A 6 kg drone battery, strapped to a metal plate 172 mm wide and 1.5 thick, slides in from the tail and must stop and lock in the same place every time. The part that guides it is mounted on a plastic tank. Measured from the middle of four M5 threads at (±72, ±118) mm, whose heads lie at z = 0, the tank's floor is at z = -3, and its bay is 184 mm wide and ends at y = 138. Each thread may stray by 2 mm, and with it the flange round its foot, which is 20 mm across and stands 2 mm high on the tank's floor. A 6 mm ball lock pin drops through the plate at y = -153 into a steel bush, 9 mm across and 8 long. Its balls open under the bush and its nose reaches z = -8, in a gutter of the tank that is 24 mm wide and 8 deep. Small ears at the plate's rear need something to stop against. At 2.6 g the battery presses with 153 N, through two rubber cushions that lie on the plate along x = ±72. 200 a year.

The tank is too inexact to set the plate's fit, so both rails and the lock's seat belong in one piece. With undercut rails and 200 a year, I print it in PA12 and pay for no mould.

Each rail is a C-shaped slot, 264 mm long and 2.1 high, so the plate has 0.6 mm of play upward and 0.6 at each side. The slots flare at their ends to lead the plate in, and the rear ends stop its ears. Outside, the part is 178 mm wide and clears the bay.

A 2 mm frame joins the rails. Its four holes are 9 mm, which lets each M5 thread stray 2 mm under a thick washer. Such a thin frame should not carry the battery, so two upright ribs at x = ±72 run from the tank's floor to the plate's underside and pass the 153 N straight down. They are 210 mm long and end at y = ±105, because a thread that strays 2 mm inward brings its flange to 106. Ribs as long as the frame's opening, 214 mm, would end at ±107 and stand on that flange by 1 mm, so that the frame couldn't seat. At the tail, a tapered tongue ends in a 15 mm boss for the steel bush.

The part in FreeCAD (millimetres):

```python
"""Battery cradle."""

import FreeCAD as App
import Part
from FreeCAD import Vector

STAND_OFF = 3
BATTERY_Y = -12
TRAY_T = 1.5
TRAY_W = 172
TRAY_PLAY = 0.6
LATCH_Y = -165
LATCH_BUSH = (9, 8)
RAIL_L, RAIL_X, RAIL_BASE, RAIL_WALL, RAIL_LIP, RAIL_PITCH = 264, 72, 7, 2.5, (5, 1.9), 236
CRADLE_T, CRADLE_BAR, CRADLE_RIB, CRADLE_HOLE = 2, 22, 2, 9  # its holes let each of the tank's inserts stray 2 mm
CRADLE_RIB_L = 210  # ends 1 mm short of the flange of an insert that strays inward
LATCH_TOP = RAIL_BASE - 0.3


def make_battery_cradle():
    """Both rails and the latch's seat in one frame, so that the plate's fit owes nothing to the tank. Its origin is on the inserts' heads, midway between them."""
    wall, (lip, lip_t), latch = TRAY_W / 2 + TRAY_PLAY, RAIL_LIP, LATCH_Y - BATTERY_Y
    back, slot, boss = wall + RAIL_WALL, RAIL_BASE + TRAY_T + TRAY_PLAY, LATCH_BUSH[0] + 6

    frame_l = RAIL_PITCH + CRADLE_BAR
    frame = Part.makeBox(2 * back, frame_l, CRADLE_T, Vector(-back, -frame_l / 2, 0))
    window_x, window_y = RAIL_X - CRADLE_RIB, (RAIL_PITCH - CRADLE_BAR) / 2
    window = Part.makeBox(2 * window_x, 2 * window_y, CRADLE_T, Vector(-window_x, -window_y, 0))
    window = window.makeFillet(10, [e for e in window.Edges if e.BoundBox.ZLength > CRADLE_T / 2])
    frame = frame.cut(window)

    points = [(-2 * boss, -RAIL_PITCH / 2), (-boss / 2, latch), (boss / 2, latch), (2 * boss, -RAIL_PITCH / 2)]
    outline = Part.makePolygon([Vector(x, y, 0) for x, y in points + points[:1]])
    tongue = Part.Face(outline).extrude(Vector(0, 0, CRADLE_T))

    points = [(wall - lip, 0), (back, 0), (back, slot + lip_t), (wall - lip, slot + lip_t), (wall - lip, slot), (wall, slot), (wall, RAIL_BASE), (wall - lip, RAIL_BASE)]
    profile = Part.makePolygon([Vector(x, -RAIL_L / 2, z) for x, z in points + points[:1]])
    rail = Part.Face(profile).extrude(Vector(0, RAIL_L, 0))
    for end in (1, -1):  # a lead-in at each end
        center = Vector(wall, end * RAIL_L / 2, (RAIL_BASE + slot) / 2)
        ellipse = Part.Ellipse(center + Vector(0, 5, 0), center + Vector(0, 0, (slot - RAIL_BASE) / 2 + 0.8), center)
        rail = rail.cut(Part.Face(Part.Wire(ellipse.toShape())).extrude(Vector(-lip, 0, 0)))
    # a runner under the battery's cushion passes its weight to the tank's floor
    runner = Part.makeBox(CRADLE_RIB, CRADLE_RIB_L, STAND_OFF + RAIL_BASE, Vector(RAIL_X - CRADLE_RIB / 2, -CRADLE_RIB_L / 2, -STAND_OFF))
    sides = [rail, runner]
    sides += [s.rotated(Vector(0, 0, 0), Vector(0, 0, 1), 180) for s in sides]

    seat = Part.makeCylinder(boss / 2, LATCH_BUSH[1], Vector(0, latch, LATCH_TOP - LATCH_BUSH[1]))
    part = frame.multiFuse([tongue, seat] + sides)

    depth = STAND_OFF + RAIL_BASE
    holes = [Part.makeCylinder(CRADLE_HOLE / 2, depth, Vector(x, y, -STAND_OFF)) for x in (-RAIL_X, RAIL_X) for y in (-RAIL_PITCH / 2, RAIL_PITCH / 2)]
    holes.append(Part.makeCylinder(LATCH_BUSH[0] / 2 + 0.1, depth, Vector(0, latch, -STAND_OFF)))
    return part.cut(holes).removeSplitter()


result = make_battery_cradle()
Part.show(result)
```
